Two hand knobs at the right end of a syringe pump draw a plate against the syringe's finger flange. Each runs on an M5 rod that comes out of a 5.5 mm hole in an aluminium block. With the block's face as datum, the rod's end stands 16 mm out with no syringe in place and 9 mm out with the thickest flange.

The hole is 10.5 mm from the block's side, 13 mm below its top and 29 mm above the deck. Fingers, sometimes in wet gloves, tighten the knob until the rod pulls with up to 400 N. To open the plate it is backed off eight turns. It is wiped with 70% ethanol, and 800 are needed a year.

The rod's end moves between 9 and 16 mm from the block, so I make the knob 17 mm long and thread it right through. The rod then never sticks out to catch a glove, and even the thickest flange leaves 9 mm of thread engaged, nearly two diameters.

A neck 9.5 mm in diameter and 3 mm long bears on the block and holds the grip off its face, so fingertips turn it without rubbing on the block. Round the 5.5 mm hole it has 47 mm² of contact, or 8.5 MPa at 400 N, which is mild for aluminium on aluminium.

The grip is 12.5 mm across, which stays inside the block's side and top. Its edges are chamfered 0.5 mm, and a groove 1 mm wide runs round it near the outer end.

On a smooth grip, wet gloves would slip before the rod pulls with 400 N. That pull takes about 0.2 × 400 N × 5 mm = 0.4 N m, or 64 N round the rim; at a friction of about 0.3 two fingers would have to pinch with 107 N, more than most can. So the grip has a straight knurl of 0.8 mm pitch, 0.3 mm deep, from its inner chamfer to the groove. The glove beds into it and holds about twice as well, at some 0.6, so a pinch of 53 N is enough, which most hands can give. The teeth keep flats 0.2 mm wide, which spare the glove.

It is turned from 6061 bar, knurled, drilled and tapped in the same chucking, and anodised black.

The model, in OpenSCAD:

```openscad
// End knob.

$fn = 96;

CHAMFER = 0.5;
TIE_D = 5;
END_KNOB_D = 12.5;
END_KNOB_L = 17;
END_KNOB_NECK = 3;
KNURL_PITCH = 0.8;
KNURL_DEPTH = 0.3;  // leaves flats 0.2 wide on the teeth

END_GROOVE = [END_KNOB_L - 3, END_KNOB_L - 2];
END_KNOB = [
    [9.5, 0],
    [9.5, END_KNOB_NECK],
    [END_KNOB_D - 2 * CHAMFER, END_KNOB_NECK],
    [END_KNOB_D, END_KNOB_NECK + CHAMFER],
    [END_KNOB_D, END_GROOVE[0]],
    [END_KNOB_D - 1.5, END_GROOVE[0]],
    [END_KNOB_D - 1.5, END_GROOVE[1]],
    [END_KNOB_D, END_GROOVE[1]],
    [END_KNOB_D, END_KNOB_L - CHAMFER],
    [END_KNOB_D - 2 * CHAMFER, END_KNOB_L]
];

// A round piece about z, from its outline of [diameter, z].
module turned(outline, bore_d = 0) {
    rotate_extrude()
        polygon(concat(
            [[bore_d / 2, outline[0][1]]],
            [for (p = outline) [p[0] / 2, p[1]]],
            [[bore_d / 2, outline[len(outline) - 1][1]]]
        ));
}

// Cuts a straight knurl into the grip, out through its inner chamfer and into the groove.
module knurled() {
    teeth = round(PI * END_KNOB_D / KNURL_PITCH);
    difference() {
        children();
        for (k = [0 : teeth - 1])
            rotate([0, 0, k * 360 / teeth])
                translate([END_KNOB_D / 2, 0, END_KNOB_NECK])
                    linear_extrude(height = (END_GROOVE[0] + END_GROOVE[1]) / 2 - END_KNOB_NECK)
                        circle(r = KNURL_DEPTH, $fn = 4);
    }
}

knurled()
    turned(END_KNOB, bore_d = TIE_D);
```
